Idlers and carrier rollers on our tracked carrier each consist of two discs on a fixed 20 mm axle, with one bearing per disc. The bearings' inner rings, 28.6 mm outside, must stay exactly 80 mm apart while a screw at the axle's end clamps everything together. On the idlers that is an M12 of class 10.9, up to 60 kN; on the rollers it is less.

From the middle between the discs, each disc begins at 37 mm, and for its first 3 mm it has a turning lip of 40 mm bore. The part you design stands still inside that lip. Between the discs, the track's guide horns pass 50 mm from the axle's centre. Dirt and water reach the place. There are four in each machine and we build 50 machines a year.

A plain tube under compression answers this. It is 80 mm long, 28 mm outside and 20.5 mm inside, turned and drilled from quenched and tempered 42CrMo4.

The outside diameter comes from the inner rings: 28 mm uses nearly their whole face without reaching past it to the seals, and leaves 6 mm all round inside the turning lip. The bore slips over the axle with a quarter of a millimetre of play on each side, so it needs no grinding.

Under 60 kN the wall carries about 210 MPa, and the chamfered end faces, at 210 mm², nearly 290. Mild steel would yield there and the clamp would lose its grip, so the better bar is worth its price. The idler decides this, and the rollers use the same sleeve. Phosphate and oil keep rust off.

CAD program (build123d, mm):

```python
"""Stub sleeve."""

from build123d import *

DISC_GAP = 74
BEARING_Z = 3
BEARING_IN = DISC_GAP / 2 + BEARING_Z  # the bearings' faces from the track's middle
SLEEVE_D = 28
SPACER_BORE = 20.5


def half_section(points):
    """The half section (r, z) of a turned piece."""
    with BuildSketch(Plane.XZ) as section:
        Polygon(*points, align=None)
    return section.sketch


def steps(*seats, lead=0.5):
    """The (r, z) outline of seats (d, from, to) in a row along z, with a lead-in at each free edge."""
    points = []
    for k, (d, a, b) in enumerate(seats):
        r = d / 2
        points += [(r - lead, a), (r, a + lead)] if k == 0 or seats[k - 1][0] < d - 2 * lead else [(r, a)]
        points += [(r, b - lead), (r - lead, b)] if k == len(seats) - 1 or seats[k + 1][0] < d - 2 * lead else [(r, b)]
    return points


def bored(outline, bore, lead=0.5):
    """Closes a turned outline round a through bore with chamfered mouths."""
    low, high, r = outline[0][1], outline[-1][1], bore / 2
    return outline + [(r + lead, high), (r, high - lead), (r, low + lead), (r + lead, low)]


with BuildPart() as sleeve:
    revolve(half_section(bored(steps((SLEEVE_D, -BEARING_IN, BEARING_IN)), SPACER_BORE)), Axis.Z)

result = sleeve.part
```
